- Holds the three cable sockets of a linear axis beside its body, so that every lead unplugs.
- Body's side: a slot at height 20 above the underside takes two M6 nuts, at any distance along.
- Sockets face along the body and sit on a panel up to 3 thick: one power socket with a 20 mm thread and two signal sockets with 16 mm threads, each flattened by 1 mm. Locknuts go behind.
- Fingers and a spanner need 40 between socket centres.
- The sensor leads leave the body at height 60.
- A socket must come off with its lead still attached. The power lead is 9 thick, the encoder lead 6, and the three sensor leads 3 each.
- Room: 105 out from the body, heights 0 to 90.
- Load: a 100 N tug on any plug. Dry hall.
- 300 a year.

One bend is enough: a foot along the body and a leg standing out from it. It is laser cut from 3 mm stainless 304, which needs no coating. The foot is 46 mm long, with two M6 holes 18 mm apart at height 20.

The leg is 80 mm long and 72 mm high. Three sockets in a row would make it longer, so they stand in a triangle: power 28 mm out at height 20, sensors 28 mm out at height 60 beside their leads, and encoder 64 mm out at height 40. The centres are 40 to 41 mm apart.

Each hole has a flat against turning, and a slot to the nearest edge for the lead. Those slots weaken the leg. At 28 mm out only about 23 mm of width is left, and a 100 N tug on the encoder plug, 36 mm further out, bends it with about 100 MPa. Stainless 304 yields at about twice that. The empty top corner is cut off.

The part in OpenSCAD (millimetres):

```openscad
// Socket bracket. Origin on the body's side, under the face that the sockets' nuts bear on.

$fn = 96;
eps = 0.01;

CLEAR_6 = 6.6;
CABLE_SLOT_Z = 60;
FOOT_SLOT_Z = 20;
BRACKET_T = 3;
BRACKET_FOOT = 46;
BRACKET_LEG = 80;
BRACKET_Z = [4, 76];
BRACKET_R = 4;
BRACKET_BEVEL = [34, 22];
BRACKET_SCREWS = [-36, -18];
// thread, flange, barrel, nut
POWER_SOCKET = [20, 26, 23, 24];
SIGNAL_SOCKET = [16, 20, 16, 19];
// out from the body, and height; 40 apart, for spanner and fingers
POWER_AT = [28, 20];
ENCODER_AT = [64, 40];
SENSORS_AT = [28, CABLE_SLOT_Z];
// size, place, width and way of the slot for its lead
SOCKETS = [
    [POWER_SOCKET, POWER_AT, 10, -90],
    [SIGNAL_SOCKET, ENCODER_AT, 7, 0],
    [SIGNAL_SOCKET, SENSORS_AT, 7, 90]
];
SOCKET_PLAY = 0.5;
SOCKET_FLAT = 1;

low = BRACKET_Z[0];
high = BRACKET_Z[1];

function arc(centre, r, from, to, steps = $fn / 4) =
    [for (i = [0:steps])
        let (a = from + (to - from) * i / steps)
        centre + r * [cos(a), sin(a)]];

// Section of bent sheet; radius is that of the middle line.
module strip_section(foot, leg, thickness, radius) {
    outer = radius + thickness / 2;
    inner = radius - thickness / 2;
    centre = [-outer, outer];
    polygon(concat(
        [[-foot, 0]],
        arc(centre, outer, -90, 0),
        [[0, leg], [-thickness, leg]],
        arc(centre, inner, 0, -90),
        [[-foot, thickness]]
    ));
}

// Each socket's hole has a flat against turning, and is slotted to the edge so that it
// comes off with its lead still on. The leg's top corner is cut off.
module socket_holes() {
    for (s = SOCKETS) {
        radius = (s[0][0] + SOCKET_PLAY) / 2;
        slot = s[2];
        translate(s[1]) rotate(s[3]) {
            difference() {
                circle(radius);
                translate([-radius - 1, -radius - 1])
                    square([SOCKET_FLAT + 1, 2 * radius + 2]);
            }
            translate([0, -slot / 2])
                square([BRACKET_LEG / 4, slot]);
        }
    }
    run = BRACKET_BEVEL[0];
    drop = BRACKET_BEVEL[1];
    polygon([
        [BRACKET_LEG - run, high],
        [BRACKET_LEG, high - drop],
        [BRACKET_LEG + 1, high - drop],
        [BRACKET_LEG + 1, high + 1],
        [BRACKET_LEG - run, high + 1]
    ]);
}

// Waste outside the rounding of the leg's bottom corner.
module corner_waste() {
    translate([BRACKET_LEG - BRACKET_R, low + BRACKET_R])
        difference() {
            translate([0, -BRACKET_R - 1])
                square(BRACKET_R + 1);
            circle(BRACKET_R);
        }
}

difference() {
    translate([0, 0, low])
        linear_extrude(high - low)
            strip_section(BRACKET_FOOT, BRACKET_LEG, BRACKET_T, 1.5 * BRACKET_T);

    for (x = BRACKET_SCREWS)
        translate([x, BRACKET_T + eps, FOOT_SLOT_Z])
            rotate([90, 0, 0])
                cylinder(d = CLEAR_6, h = BRACKET_T + 2 * eps);

    translate([-BRACKET_T - eps, 0, 0])
        rotate([90, 0, 90])
            linear_extrude(BRACKET_T + 2 * eps) {
                socket_holes();
                corner_waste();
            }
}
```
